The nose of a 10 kg robotic mower rests on two caster rollers. Give them a running surface that is quiet on a plastic dock, kind to turf and easy to swivel on the spot.

Each roller consists of two equal hollow PP halves, open at the joint and later welded there rim to rim. Measured from the joint, a half's outer radius is 39 mm at 0, 37.3 at 12 mm and 30 at 25 mm, where its side face lies. Your part covers one half, and two of them meet at the joint. The roller's axle runs 42 mm above the ground. The fork leaves room to a radius of 46 mm and to 26.5 mm on each side of the joint.

A hard landing puts 300 N on one roller. Expect wet grass, grit and sun. Four go into each mower, 200,000 a year.

The axle's height sets the outer radius at 42 mm, which leaves 3 mm of tread over the rim at the joint. I use TPE because it bonds to PP when moulded over it, so no adhesive is needed.

The tread goes on before the halves are welded. While a half is still open, a core can fill it and back its wall against the moulding pressure. A closed roller would have to bear that pressure alone.

The surface is smooth, so grass finds nothing to hold. It is also barrel-shaped: from 42 mm at the joint it falls to about 41 at 12 mm out, then runs down to the side in a 7 mm round. On hard ground the roller touches near its middle and swivels without scrubbing on its edges. In soft turf more of the width bears. At the side face the tread ends flush with the half, on a band from 30 mm radius outward, with no thin lip to peel.

The part in CadQuery (millimetres):

```python
"""Roller tread."""

import cadquery as cq

ROLLER_R = 42
ROLLER_W = 50
TREAD = 3

half = ROLLER_W / 2
r = ROLLER_R - TREAD

outer_bend = (ROLLER_R - 0.9, 12)
shoulder = (ROLLER_R - 6, half)
inner_bend = (r - 0.9, 12)

profile = (
    cq.Sketch()
    .polygon([(ROLLER_R, 0), outer_bend, shoulder, (r - 9, half), inner_bend, (r, 0), (ROLLER_R, 0)])
    .vertices(cq.selectors.NearestToPointSelector((*outer_bend, 0)))
    .fillet(28)
    .reset()
    .vertices(cq.selectors.NearestToPointSelector((*shoulder, 0)))
    .fillet(7)
    .reset()
    .vertices(cq.selectors.NearestToPointSelector((*inner_bend, 0)))
    .fillet(25)
    .reset()
)

tread = cq.Workplane("XZ").placeSketch(profile).revolve(360, (0, 0, 0), (0, 1, 0))

result = tread
```
